- Eight of these form the corners of a glass lantern; 160,000 are needed a year.
- Datum: the upper stud's axis at the rib's top face. Outward is positive.
- Top: bears flat on a level plate. An M4 stud stands upright here and needs 7 mm of hold.
- Bottom: bears on a level seat 119 mm lower, which runs from 48.8 to 28 mm inward. A second upright M4 stud sits 42 mm inward.
- Each stud pulls with 1250 N, and none of that may reach the glass.
- A pane meets each side, the two turned 45 degrees from each other. Their edges are 3.6 mm thick with cushions; the glass stops 2.3 mm from the rib's middle plane, the cushion 1.3 mm.
- The glass's inner face is 5 mm outward at 11 mm below the top, upright there, and curves to 35 mm inward at 115 mm below.
- A housing lip stands 12 mm outward near the top.
- Seen from outside; damp air; white.

The glass needs the same groove along its whole edge on both sides, which is what an extrusion gives. At 160,000 a year, one section in 6063 aluminium, bent soft and aged to T6, is cheaper than casting grooves with slides.

The section has a crowned face 12.6 mm wide, a 1.6 mm web and a solid 7 mm bead for the studs, with a small flute on its inner side. The grooves are 4 mm wide, 0.4 mm more than the cushioned edge, and overlap the glass by 4 mm outside and 2.7 mm inside.

The rib runs straight for 11 mm, bends 39 degrees at 152 mm radius to follow the glass, then runs straight to the foot. Its foot is milled level and tapped upright, so the stud pulls square to the seat. Each stud's 1250 N closes within its own end of the rib and leaves the panes free.

The upright thread crosses a sloping bead, so its hold at the foot should be proved by a torque test.

The part in CadQuery (millimetres):

```python
"""Rib. Both ends are level, so that each nut pulls straight through its seat. Origin: the top of the bead."""

import cadquery as cq
from math import cos, radians, sin, sqrt

M4 = 4
M4_CORE = 3.3
PLATE_Z = 131
RIB_CIRCLE, RIB_R, RIB_ANGLE, RIB_HEAD, RIB_FOOT = 133, 152, 39, 11, 19.5
RIB_WIDTH, RIB_CROWN, BEAD_D, FLUTE_D = 12.6, 9.1, 7, 1.6
RIB_WEB, RIB_WALL, WING_WIDTH = 1.6, 1.2, 10
GROOVE_IN, GROOVE_OUT, GROOVE_ANGLE = 3.6, 7.6, 20
HEAD_TAP = 9
HEAD_DRILL = 11
FOOT_TAP = 11
FRAME_Z = 8
NUT_CIRCLE = 91
BOSS_H = 4
SEAT_Z = FRAME_Z + BOSS_H
RIB_SOLE = (NUT_CIRCLE - RIB_CIRCLE, 0, SEAT_Z - PLATE_Z)  # where the lower stud enters the rib


def rib_section():
    """x points out of the lantern: a crowned face, a web between two glass grooves, and a fluted bead that takes the studs."""
    def groove(level, y):
        return (level - abs(y) * sin(radians(GROOVE_ANGLE))) / cos(radians(GROOVE_ANGLE)), y

    tip, wing, web = RIB_WIDTH / 2, WING_WIDTH / 2, RIB_WEB / 2
    bead, flute = BEAD_D / 2, FLUTE_D / 2

    # where the inner face of the wing meets the bead
    level = GROOVE_IN - RIB_WALL
    root = level * sin(radians(GROOVE_ANGLE)) + sqrt(bead**2 - level**2) * cos(radians(GROOVE_ANGLE))
    half = [groove(GROOVE_OUT + RIB_WALL, tip), groove(GROOVE_OUT, tip), groove(GROOVE_OUT, web),
            groove(GROOVE_IN, web), groove(GROOVE_IN, wing), groove(level, wing),
            groove(level, root)]
    other = [(x, -y) for x, y in reversed(half)]

    # a flute in place of a slit, so that the foot holds an upright thread
    lip_x = flute**2 / (2 * bead) - bead
    lip_y = sqrt(bead**2 - lip_x**2)

    outline = (
        cq.Workplane("XY")
        .polyline(half)
        .threePointArc((0, bead), (lip_x, lip_y))
        .threePointArc((flute - bead, 0), (lip_x, -lip_y))
        .threePointArc((0, -bead), other[0])
        .polyline(other[1:], includeCurrent=True)
        .threePointArc((RIB_CROWN, 0), half[0])
        .wire()
    )
    section = cq.Face.makeFromWires(outline.val())
    corners = [v for v in section.Vertices() if abs(v.Y) > wing - 0.1]
    return section.fillet2D(0.4, corners).outerWire()


def bow(angle):
    return RIB_R * (cos(radians(angle)) - 1), -RIB_HEAD - RIB_R * sin(radians(angle))


path = (
    cq.Workplane("XZ")
    .lineTo(0, -RIB_HEAD)
    .threePointArc(bow(RIB_ANGLE / 2), bow(RIB_ANGLE))
    .line(-RIB_FOOT * sin(radians(RIB_ANGLE)), -RIB_FOOT * cos(radians(RIB_ANGLE)))
)
rib = cq.Workplane("XY").add(rib_section()).toPending().sweep(path)

# level foot
rib = rib.cut(cq.Workplane("XY", origin=RIB_SOLE).rect(4 * RIB_WIDTH, 2 * RIB_WIDTH).extrude(-RIB_FOOT))
rib = rib.cut(cq.Workplane("XY", origin=RIB_SOLE).circle(M4 / 2).extrude(FOOT_TAP))  # tapped M4

# head: tapped M4, with the core drill and its point below
head_hole = (
    cq.Workplane("XZ")
    .moveTo(0, 0)
    .lineTo(M4 / 2, 0)
    .lineTo(M4 / 2, -HEAD_TAP)
    .lineTo(M4_CORE / 2, -HEAD_TAP)
    .lineTo(M4_CORE / 2, -HEAD_DRILL)
    .lineTo(0, -HEAD_DRILL - 0.3 * M4_CORE)
    .close()
    .revolve(360, (0, 0, 0), (0, 1, 0))
)
rib = rib.cut(head_hole)

result = rib
```
